This pinion sits on the servo motor that swivels a large robot. All distances run along the shaft from the motor's mounting face.

- Shaft: 35.02 mm across up to its end at 79 mm, with a 40 mm shoulder at 8 mm. Its key is 10 mm wide and stands 20.5 mm from the axis.
- Mating gear: module 2.5, 132 teeth, 20° pressure angle, 25 mm wide, from 44 to 69 mm. Its axis is 197.5 mm away.
- Fitters must be able to lift the motor out with the pinion on it, through an 80 mm bore.
- Load: 60 N m peak in both directions, up to 2,900 rpm, in grease.
- Quantity: 200 a year.

Module and centre distance leave one answer, 26 teeth, which makes the pinion 70 mm across the tips. It passes the 80 mm bore with 5 mm all round.

The teeth run from 42 to 71 mm, 2 mm past the gear at each side, so small errors in height cost no contact. The force is 60 / 0.0325 = 1,850 N. Over 25 mm of contact, with a form factor of 0.35, that is 85 MPa. At this speed wear counts for more, hence case-hardened 16MnCr5, hobbed, with the bore ground after hardening.

A hub carries the grip back along the shaft to 10 mm, 2 mm short of the shoulder. It is 54 mm across, below the 58.8 mm root circle, so the hob runs out freely. Over the keyway, which reaches 20.8 mm from the axis, 6.2 mm of hub remain. The bore is 35.00 mm: the pinion is warmed and shrunk on, so nothing has to be driven against the motor's bearings.

CAD program (CadQuery, mm):

```python
"""Swivel pinion."""

import math
import cadquery as cq

BACKLASH = 0.15

module = 2.5
count = 26
low = 42
high = 71
tip = module * (count + 2)

shaft = 35
hub = 54
bottom = 10
edge = 0.5

# The hub's keyway on +X: its width and how far it reaches from the axis.
width = 10
reach = 20.8


def polar(radius, angle):
    return (radius * math.cos(math.radians(angle)), radius * math.sin(math.radians(angle)))


def half_tooth(radius, module, count, backlash):
    """Half the angle that a 20 degree involute tooth takes up at a radius."""
    pitch, involute = module * count / 2, lambda a: math.tan(a) - a
    base = pitch * math.cos(math.radians(20))
    return (math.pi * module / 2 - backlash) / (2 * pitch) + involute(math.radians(20)) - involute(math.acos(min(base / radius, 1)))


def cut_teeth(body):
    """Spur teeth, the first one on +X."""
    pitch = module * count / 2
    root, over = pitch - 1.25 * module, pitch + 1.1 * module
    radii = [root, pitch - 0.6 * module, pitch, pitch + 0.55 * module, over]
    gap = [(r, 180 / count - math.degrees(half_tooth(r, module, count, BACKLASH))) for r in radii]
    gaps = cq.Workplane("XY", origin=(0, 0, low - 0.5))
    for k in range(count):
        middle = (k + 0.5) * 360 / count
        a, b = ([polar(r, middle + side * half) for r, half in gap] for side in (-1, 1))
        gaps = (
            gaps.moveTo(*a[0])
            .threePointArc(a[1], a[2])
            .threePointArc(a[3], a[4])
            .lineTo(*b[4])
            .threePointArc(b[3], b[2])
            .threePointArc(b[1], b[0])
            .close()
        )
    return body.cut(gaps.extrude(high - low + 1))


rim = (
    cq.Workplane("XY", origin=(0, 0, low))
    .circle(tip / 2)
    .extrude(high - low)
    .faces("<Z or >Z")
    .edges()
    .chamfer(edge)
)
bore = cq.Workplane("XY", origin=(0, 0, bottom)).circle(shaft / 2).extrude(high - bottom)

gear = (
    cq.Workplane("XY", origin=(0, 0, bottom))
    .circle(hub / 2)
    .extrude(low - bottom)
    .faces("<Z")
    .edges()
    .chamfer(edge)
    .union(rim)
    .cut(bore)
    .edges(cq.selectors.RadiusNthSelector(0))
    .chamfer(edge)
)
gear = cut_teeth(gear)

keyway = (
    cq.Workplane("XY", origin=(0, 0, bottom - 1))
    .box(reach, width, high - bottom + 2, centered=(False, True, False))
)

result = gear.cut(keyway)
```
